The front ankle bearing of our walking robot sits in a block with a 19 mm hole right through to its front face, where dust and vest lint get in. Close that hole.

Measured from the bearing's axis, the block's front face is 26 mm wide, round on top with a 13 mm radius, and flat down to 25 mm below, where the block's foot juts forward. It has four M3 threads: 8.5 mm left and right, 13 and 19 mm below the axis.

The face stands 20 mm ahead of the ankle's pitch axis, which is level with the bearing. When the toes tip up by 35 degrees, the face's top swings under a part whose underside is 25 mm above that axis. No load beyond a knock from a shoe. One per foot.

A flat lid is enough, so I laser-cut it from 2 mm 6061-T6 sheet. It needs no second operation but finishing.

Its outline follows the block's: 26 mm wide with a 13 mm radius on top, so no edge stands out to catch cloth. It ends 24 mm below the axis, 1 mm above the block's jutting foot. The 19 mm hole is overlapped by 3.5 mm at the sides and top.

Thickness is limited by the swing. At 2 mm the lid's upper front edge lies 22 mm ahead of the pitch axis and 13 mm above it. Tipped up by 35 degrees, it rises to about 23.3 mm, which leaves 1.7 mm under the part above.

Four 3.4 mm clearance holes match the threads. They lie below the bearing, so their heads stay away from that tight spot.

The model, in build123d:

```python
"""Bearing cover, drawn about the bearing's axis: x points down, and the side at z = 0 lies on the block."""

import math
from types import SimpleNamespace as Sizes
from build123d import *

ANKLE_Z = 45
CLEAR = {2: 2.4, 2.5: 2.9, 3: 3.4, 4: 4.5, 5: 5.5, 6: 6.6}


def both(*points):
    """Each point and its mirror image in the first coordinate."""
    return [(s * a, b) for a, b in points for s in (1, -1)]


FOOT_BLOCK = Sizes(y=13, t=7, r=13, toe=34, base=8, screws=both((7, 28)), cap=both((8.5, -13), (8.5, -19)))
FOOT_T, TRAY_T, SOLE_T = 4, 6.5, 1.5
FOOT_TOP = FOOT_T + TRAY_T + SOLE_T - ANKLE_Z
DOWN = (Align.CENTER, Align.CENTER, Align.MAX)


def top(z):
    return Plane.XY.offset(z)


def spots(plane, points):
    return [plane.location * Pos(*p) for p in points]


def keyhole(r, length, half, plane=Plane.XY):
    """A circle about the origin and the tangents from it to a square end at x = length."""
    a = math.atan2(half, length) + math.acos(r / math.hypot(length, half))
    touch = (r * math.cos(a), r * math.sin(a))
    with BuildSketch(plane) as sketch:
        with BuildLine():
            ThreePointArc(touch, (-r, 0), (touch[0], -touch[1]))
            Polyline((touch[0], -touch[1]), (length, -half), (length, half), touch)
        make_face()
    return sketch.sketch


def drill(places, d, depth):
    with Locations(*places):
        Cylinder(d / 2, depth, align=DOWN, mode=Mode.SUBTRACT)


f = FOOT_BLOCK
with BuildPart() as part:
    extrude(keyhole(f.r, -FOOT_TOP - f.base - 1, f.r), -2)
    drill(spots(top(0), [(-z, x) for x, z in f.cap]), CLEAR[3], 2)

result = part.part
```
